This is the board in an open hotel wardrobe that a minibar stands on, with clothes hanging beside it.

Take x from the wardrobe's middle and y from its front plane. The 18 mm sides have their inner faces at x = ±655. A 12 mm back panel starts at y = 600. An 18 mm upright panel stands under the board at x = 0. The front edge gets a 2 mm band whose face is at y = 36.

Minibar and contents weigh up to 450 N. The cabinet covers x = 231 to 631 and y = 122 to 550, on feet 12 mm high; the rear feet reach y = 537, at x = 247 and 615. Its moulded plug, 37 x 62 mm across, must pass down to a socket at x = 430 on the back panel below. First sag may be 1/240 of a span. Surfaces are white and wiped damp. Yearly need: 300.

With the upright panel in the middle, each half spans 646 mm. White-faced, moisture-resistant MDF, 18 mm thick, then sags 5 × 450 × 646³ / (384 × 2,500 × 273,000) = 2.3 mm, against 2.7 allowed. The blank is 1,310 x 562 mm, which leaves room for the edge band.

Each end has two 8 mm dowel holes for shear and three 3.5 mm pilots for screws through the side. Three blind dowel holes underneath, 13 mm deep, locate the upright panel without marking the top. Five pilots in the rear edge let the back panel hold it.

The plug's section has a diagonal of 72 mm, so I bore 80 mm, which leaves room for a grommet. The hole is at x = 430, y = 540: between the rear feet, above and just in front of the socket, and 20 mm from the rear edge. A CNC router cuts the outline and face holes; the end holes are bored in a jig.

The model, in CadQuery:

```python
"""Deck."""

import cadquery as cq

WIDTH = 1310
DEPTH = 600
T = 18  # white-faced MDF
BAND = 2
SETBACK = 36  # from the wardrobe's front plane to the band's face
BACK_T = 12
HALF = WIDTH / 2
CARCASS_SCREW = (5, 50)
BACK_SCREW = (3.5, 35)
DOWEL = (8, 35)
DOWEL_IN_FACE = 12
SPARE = 1
PILOT = {5: 3.5, 3.5: 2.5}
SCREW_Y, DOWEL_Y = (112, 304, 528), (80, 560)  # on the 32 grid
BACK_X = (-560, -280, 0, 280, 560)
GROMMET_D = 80
GROMMET_Y = 540
SOCKET_X = 430
LEFT = cq.Plane(origin=(-HALF, 0, 0), xDir=(0, 1, 0), normal=(-1, 0, 0))
RIGHT = cq.Plane(origin=(HALF, 0, 0), xDir=(0, 1, 0), normal=(1, 0, 0))
REAR = cq.Plane(origin=(0, DEPTH, 0), xDir=(1, 0, 0), normal=(0, 1, 0))
DOWN = cq.Plane(origin=(0, 0, -T / 2), xDir=(0, 1, 0), normal=(0, 0, -1))
UP = cq.Plane(origin=(0, 0, T / 2), xDir=(1, 0, 0), normal=(0, 0, 1))


def bore(d, depth, face, points):
    """Holes into the face, at points on its plane."""
    return cq.Workplane(face).pushPoints(points).circle(d / 2).extrude(-depth)


def pilot(screw, grip, face, points):
    """Pilot holes for a screw that first passes through grip."""
    return bore(PILOT[screw[0]], screw[1] - grip + SPARE, face, points)


def face_dowels(face, points):
    return bore(DOWEL[0], DOWEL_IN_FACE + SPARE, face, points)


def end_dowels(face, points):
    return bore(DOWEL[0], DOWEL[1] - DOWEL_IN_FACE + SPARE, face, points)


def end_joint(board, face):
    """The dowel and pilot holes in a board's end."""
    return board.cut(end_dowels(face, [(y, 0) for y in DOWEL_Y])).cut(
        pilot(CARCASS_SCREW, T, face, [(y, 0) for y in SCREW_Y])
    )


def slab(width, height, front):
    """A board that reaches from its edge band to the back."""
    return cq.Workplane("XY", origin=(0, front + BAND, 0)).box(
        width, DEPTH - front - BAND, height, centered=(True, False, True)
    )


def cross_board(front):
    """A board from side to side, drilled for the sides and the back."""
    board = slab(WIDTH, T, front)
    board = end_joint(board, LEFT)
    board = end_joint(board, RIGHT)
    return board.cut(pilot(BACK_SCREW, BACK_T, REAR, [(x, 0) for x in BACK_X]))


result = (
    cross_board(SETBACK)
    .cut(face_dowels(DOWN, [(y, 0) for y in SCREW_Y]))
    .cut(bore(GROMMET_D, T, UP, [(SOCKET_X, GROMMET_Y)]))
)
```
